- Link between a powered hip arm and the cuff on the thigh. It swings sideways with the leg.
- Datum: hinge pin's axis, mid-length; x along the pin, y up, z away from the thigh.
- Fork: cheeks 26.3 mm apart, root 5.8 mm from the axis, 9 mm thick, centred on the pin. Pin 5 mm, in two flanged bushes: 7 mm outside, flange 10 x 1.
- Swing: 30° toward the thigh, 90° away, ending against the fork.
- Cuff pivot at y = -116: bush 14 mm outside, 4 long. Discs 24 mm across rub on both faces, 4.5 mm apart.
- Two 4 mm pins limit the cuff's tilt, 14.5 mm above and below the pivot.
- A cover on the outer side: M3 screws from both edges at y = -13, z = -1.5; a 2.2 mm screw from the thigh side at y = -78, head sunk.
- Load: 116 N along x, 78 mm toward the thigh from the axis, at the pivot's height.
- Sweat.
- 1,000 a year.

The push lies well inboard, so it twists the bar as well as bending it. About the bar's middle the twist is 116 N x 75 mm = 8.7 N m. A 24 x 4.5 mm section sees 8,700 / 142 = 61 MPa of shear, which 6061-T6 carries even with the rise at the small pin and screw holes.

The 24 mm width also spreads the hinge. With flanges it fills the fork to 0.3 mm, and its bushes sit 20 mm apart between centres. The whole moment of 16.2 N m loads each with about 810 N.

The hinge end thickens to leave about 2 mm round the 7 mm hole. A spur on its inner side and a flat on its outer side land on the fork's root at 30° and 90°, so no separate stops are needed.

That profile is constant across the width, so it is milled from the edge, as are the hinge's hole and the edge threads. The other holes come from the flat side. The bar is left bare, since 6061 resists sweat fairly well.

CAD program (CadQuery, mm):

```python
"""Thigh bar."""

import math
import cadquery as cq

LEFT, RIGHT = 1, -1  # the bar's two edges, at +x and -x
SIDES = (LEFT, RIGHT)
ABDUCTION_RANGE = (-30, 90)
PITCH = {2: 0.4, 2.5: 0.45, 3: 0.5, 4: 0.7, 5: 0.8, 6: 1}
TIGHT = 0.03
ARM_T = 9
FORK_ROOT = 5.8
BUSH = (5.03, 7, 5, 10, 1)  # bore, housing, length, flange, flange thickness; wrapped, and oversize until pressed in
LINK_L, LINK_T, BAR_W, BAR_T, BAR_BEYOND = 116, 11, 24, 4.5, 18.5
BAR_IN, BAR_OUT = -LINK_T / 2, BAR_T - LINK_T / 2
EDGE_SCREW, EDGE_TAP = (-13, -1.5), 7
BOSS_Y, BOSS_HOLE = -78, (5, 2.4, 2.4)  # counterbore, its depth, clearance
TILT_PINS = [(0, 14.5), (0, -14.5)]
TILT_PIN_D = 4
PIVOT_BUSH = (12, 14, 4)


def bar_profile():
    """The thigh bar from the front, as y and z. The spur on its inner side and the flat on its outer side land in the root of the fork at the ends of the swing."""
    inward, end, root = math.radians(-ABDUCTION_RANGE[0]), -LINK_L - BAR_BEYOND, FORK_ROOT
    land = lambda lever: (root * math.cos(inward) - lever * math.sin(inward), -root * math.sin(inward) - lever * math.cos(inward))
    tip, heel = land(ARM_T / 2 - 0.2), land(0.8)
    return [(end, BAR_IN, 1), (-4, BAR_IN, 8), (1.5, tip[1]), tip, heel, (root - 0.3, -0.9), (root - 0.3, root, 6), (-ARM_T / 2, root), (-6.4, 2.2, 5), (-18, 2.2), (-45, BAR_OUT, 20), (end, BAR_OUT, 1)]


corners = bar_profile()
part = cq.Workplane("YZ").polyline([p[:2] for p in corners]).close().extrude(BAR_W / 2, both=True)
for y, z, radius in (p for p in corners if len(p) > 2):
    part = part.edges("|X").edges(cq.selectors.NearestToPointSelector((0, y, z))).fillet(radius)

part = part.cut(cq.Workplane("YZ").circle(BUSH[1] / 2).extrude(BAR_W / 2, both=True))

# A thread from each edge, joined by the core hole
part = part.cut(cq.Workplane("YZ").center(*EDGE_SCREW).circle((3 - PITCH[3]) / 2).extrude(BAR_W / 2, both=True))
for s in SIDES:
    part = part.cut(
        cq.Workplane("YZ", origin=(s * BAR_W / 2, 0, 0)).center(*EDGE_SCREW).circle(3 / 2).extrude(-s * EDGE_TAP)
    )

pivot = cq.Workplane("XY", origin=(0, -LINK_L, BAR_IN))
part = part.cut(pivot.circle(PIVOT_BUSH[1] / 2).extrude(BAR_T))
part = part.cut(
    cq.Workplane("XY", origin=(0, -LINK_L, BAR_IN))
    .pushPoints(TILT_PINS)
    .circle((TILT_PIN_D - TIGHT) / 2)
    .extrude(BAR_T)
)

recess, depth, clearance = BOSS_HOLE
boss = cq.Workplane("XY", origin=(0, BOSS_Y, BAR_IN))
part = part.cut(boss.circle(recess / 2).extrude(depth, combine=False))
part = part.cut(boss.circle(clearance / 2).extrude(BAR_T, combine=False))

result = part
```
